A micro servo sold online needs its brand and ratings on one side, where the buyer sees them on opening the envelope. The place is a flat moulded ABS face, 21.2 mm long between the corner radii and 10.1 mm high between the case joints, which have to stay uncovered so that the case can close and open. Fingers and traces of gear grease will rub it, and it may add no more than 0.3 mm to the width of the servo. 200,000 are used a year.

The label is to fill the face but stay off the corner radii and the joints: 20.5 x 9.5 mm on a flat of 21.2 x 10.1. That leaves 0.7 mm in length and 0.6 in height, or 0.3 to each joint when it is centred. It is applied against a stop: cut to within 0.1 mm, which moves each edge by 0.05, and placed to within 0.2, it stays at worst 0.05 mm clear of both joints. A label 10 mm high could lap 0.2 mm over one.

Self-adhesive PET film suits rubbing and grease better than paper. At 0.1 mm it uses a third of the width allowed. The corners have a 0.3 mm radius, as a sharp corner is the first to lift under a finger. An etched flexible die cuts it from the strip, as a steel rule can't be bent to so small a radius. The print is still to be drawn.

CAD program (OpenSCAD, mm):

```openscad
// Label.

$fn = 96;

LABEL_L = 20.5;
LABEL_W = 9.5;
LABEL_T = 0.1;
LABEL_R = 0.3;

module rounded_rectangle(l, w, r) {
    offset(r = r)
        square([l - 2 * r, w - 2 * r], center = true);
}

module label() {
    linear_extrude(height = LABEL_T)
        rounded_rectangle(LABEL_L, LABEL_W, LABEL_R);
}

label();
```
